- Foot of a table-top robot arm; it also takes in the arm's lead. Datum: the arm's turning axis Z, table at z 0, lead toward +X.
- Table: M10 bolts with Ø20 washers on Ø148 at 45°, 135°, 225° and 315°; Ø6 pins on Ø148 at 90° and 270°. Stay within Ø200.
- Top, z 67.2: a Ø116 ring with a Ø86 × 1.5 spigot, sixteen M4 × 16 on Ø95 from 11.25° (8 mm lies in the ring), and Ø4 dowels at y ±49, 4 deep. Cables pass through its middle.
- Underneath: cover Ø135 × 3, O-ring 118 × 1, four M3 × 8 on Ø126 from 25°.
- Lead: M20 × 1.5 gland at z 30, 24 across flats. Its plugs, a 2 × 6 Micro-Fit pair and an SMA pair, lie inside the foot at the same height.
- Inside, 45.5 from the axis: M4 earth screw at 180°, M3 cable mount at 292.5°.
- Loads: 303 N m about Z, and as much tilting.
- IP54; 600 a year.

The brief asks for a hollow foot with a stiff top and room for plugs. I cast it in A356 in a steel die, foot up, then mill the faces and paint it, with the milled faces, the holes and the earth screw's seat masked.

The outside is a cone from a Ø172 foot to the Ø115 top. Four scallops of 14 mm radius let bolt heads and washers sit inside that foot. They leave about 4 mm of wall to the room behind. Each washer bears on a Ø22 spot face, with 10 mm of metal under most of it. At 303 N m each bolt sees about 1 kN sideways (303 / (4 × 0.074)).

Of the two Ø6 pin holes, the one at 90° is round and reamed; the one at 270° is a slot, 6 wide and 6.6 long, that points at it. Their distance can be 0.04 mm out and a reamed hole gives a pin only about 0.01 mm, so with two round holes the foot might not go down over both pins.

The top is 13 mm thick, so the M4 threads end blind. A Ø78 opening in it passes the cables. The gland gets its own flat, Ø34, cut into the cone at x 67. The dowels stand in short radial slots, because the Ø86 recess already centres the ring.

The part in CadQuery (millimetres):

```python
"""Base."""

import math
import cadquery as cq

SHOULDER_HEIGHT = 145.2
LEAD_IN = 0.5
PITCH = {3: 0.5, 4: 0.7}
CLEARANCE = {10: 11}
O_CORD, O_GROOVE_WIDTH, O_GROOVE_DEPTH = 1, 1.5, 0.75
PILOT_DEPTH = 2
SEAM_DOWEL = 4  # how far a ring's two dowels stand out of each of its faces
DOWEL_SLOT = 0.6  # how much longer than wide a dowel's slot is; the distance of two dowels scatters by 0.04 each way


class Large:
    """Sizes of a joint module. Z is its axis, toward the cap; X is the axis of the side port."""

    output = 78  # from the crossing of the axes to the mounting face
    port_r = 57.5
    ring, flange_r, pilot_r = 8, 53, 43
    thread, bolt_r, dowel_d, dowel_angle = 4, 47.5, 4, 90
    ring_screws, ring_screw = 16, 16
    dowel_r = flange_r - thread


BASE_HEIGHT = SHOULDER_HEIGHT - Large.output
FOOT_R, FOOT, FOOT_EDGE = 86, 11, 8
CONE_R, CONE_Z, CONE_FLARE = 76.5, 24, 100  # the cone flares a little toward its rim
BASE_BOLT_R, BOLT_SEAT, BOLT_SPOT = 74, 10, 22  # the seat lies under the foot's edge, so that the whole washer bears
SCALLOP_Z, SCALLOP_R, SCALLOP_BACK, SCALLOP_DRAFT = 11, 14, 61.5, 3
TABLE_WASHER = 2
BASE_ROOM_R, BASE_ROOF_R, BASE_ROOF = 58, 55, 54
TIE_ANGLE = 292.5  # of the tie mount's screw, between two threads of the ring
COVER_R, COVER, COVER_BOLT_R, COVER_ANGLES, COVER_O_RING = 67.5, 3, 63, (25, 115, 205, 295), 118
EARTH_R = 45.5
EARTH_ANGLE = 180
EARTH_SPOT = 0.6
GLAND_Z = 30
GLAND_SEAT = 67
GLAND_SPOT = 34


def polar(r, angle):
    return r * math.cos(math.radians(angle)), r * math.sin(math.radians(angle))


def turned(points):
    """Revolves an outline of (r, z) points about Z."""
    return cq.Workplane("XZ").polyline(points).close().revolve(360, (0, 0, 0), (0, 1, 0))


def bore(d, depth, drill_d, drill_depth):
    """The room of a blind hole that runs up from the origin, with the drill's point at its end."""
    r, pilot = d / 2, drill_d / 2
    point = pilot * math.tan(math.radians(31))
    return turned([(0, 0), (r, 0), (r, depth), (pilot, depth), (pilot, drill_depth), (0, drill_depth + point)]).val()


def thread(d, depth):
    return bore(d, depth, d - PITCH[d], depth + 1.5 * PITCH[d] + 0.1)


def base_casting():
    outline = [
        (BASE_ROOM_R, 0), (FOOT_R, 0), (FOOT_R - 0.4, FOOT), (CONE_R, CONE_Z), (Large.port_r, BASE_HEIGHT),
        (Large.pilot_r - 4, BASE_HEIGHT), (Large.pilot_r - 3.4, BASE_ROOF), (BASE_ROOF_R, BASE_ROOF),
    ]
    section = cq.Sketch().polygon([*outline, outline[0]])
    for corner, r in (((FOOT_R, FOOT), FOOT_EDGE), ((CONE_R, CONE_Z), CONE_FLARE), ((BASE_ROOF_R, BASE_ROOF), 3)):
        section = section.reset().vertices(cq.selectors.NearestToPointSelector((*corner, 0))).fillet(r)
    section.reset()
    casting = cq.Workplane("XZ").placeSketch(section).revolve(360, (0, 0, 0), (0, 1, 0))

    scallops = (
        cq.Workplane("XY", origin=(0, 0, SCALLOP_Z))
        .polarArray(SCALLOP_BACK + SCALLOP_R + 5, 45, 360, 4)
        .slot2D(10 + 2 * SCALLOP_R, 2 * SCALLOP_R)
        .extrude(BASE_HEIGHT, taper=-SCALLOP_DRAFT)
        .faces("<Z").edges().fillet(1.5)
    )
    return casting.cut(scallops)


bottom = cq.Workplane("XY")
cover_seat = cq.Workplane("XY", origin=(0, 0, COVER + 0.2))
roof = cq.Workplane("XY", origin=(0, 0, BASE_ROOF))
port = cq.Workplane("XY", origin=(0, 0, BASE_HEIGHT))

part = base_casting()

# cover recess and its O-ring groove
groove_r = (COVER_O_RING + O_CORD) / 2
part = part.cut(bottom.circle(COVER_R + 0.3).extrude(COVER + 0.2))
part = part.cut(cover_seat.circle(groove_r + O_GROOVE_WIDTH / 2).circle(groove_r - O_GROOVE_WIDTH / 2).extrude(O_GROOVE_DEPTH))

# port recess
part = part.cut(
    turned([
        (0, -PILOT_DEPTH), (Large.pilot_r, -PILOT_DEPTH), (Large.pilot_r, -LEAD_IN), (Large.pilot_r + LEAD_IN, 0), (0, 0),
    ]).translate((0, 0, BASE_HEIGHT))
)

# bolt holes
part = (
    part.copyWorkplane(cq.Workplane("XY", origin=(0, 0, BOLT_SEAT + TABLE_WASHER)))
    .polarArray(BASE_BOLT_R, 45, 360, 4)
    .cboreHole(CLEARANCE[10], BOLT_SPOT, TABLE_WASHER, BOLT_SEAT + TABLE_WASHER)
)

# locating holes: one dowel goes into a reamed hole and the other into a slot that points at it
part = part.cut(bottom.pushPoints([(0, BASE_BOLT_R)]).eachpoint(bore(6, 6, 5.8, 6.6), True))
part = part.cut(bottom.pushPoints([(0, -BASE_BOLT_R)]).slot2D(6 + DOWEL_SLOT, 6, 90).extrude(6))

# cover threads
part = part.cut(cover_seat.pushPoints([polar(COVER_BOLT_R, a) for a in COVER_ANGLES]).eachpoint(thread(3, 7.2), True))

# earth thread
earth = roof.pushPoints([polar(EARTH_R, EARTH_ANGLE)])
part = part.cut(earth.circle(11 / 2).extrude(EARTH_SPOT)).cut(earth.eachpoint(thread(4, 8.5), True))

# tie thread
part = part.cut(roof.pushPoints([polar(EARTH_R, TIE_ANGLE)]).eachpoint(thread(3, 7.5), True))

# gland thread
part = (
    part.copyWorkplane(cq.Workplane("YZ", origin=(FOOT_R, 0, 0)))
    .pushPoints([(0, GLAND_Z)])
    .cboreHole(20, GLAND_SPOT, FOOT_R - GLAND_SEAT, FOOT_R - BASE_ROOM_R + 5)
)

# port threads
port_thread = thread(Large.thread, Large.ring_screw - Large.ring + 1.5 * PITCH[Large.thread] + 0.3)
part = part.cut(
    port.workplane(invert=True)
    .polarArray(Large.bolt_r, 180 / Large.ring_screws, 360, Large.ring_screws)
    .eachpoint(port_thread, True)
)

# Pilot or collar centres a ring, so its two dowels stand in radial slots: they take the torque, and their distance is free.
part = part.cut(
    port.polarArray(Large.dowel_r, Large.dowel_angle, 360, 2)
    .slot2D(Large.dowel_d + DOWEL_SLOT, Large.dowel_d)
    .extrude(-(SEAM_DOWEL + 0.3))
)

result = part
```
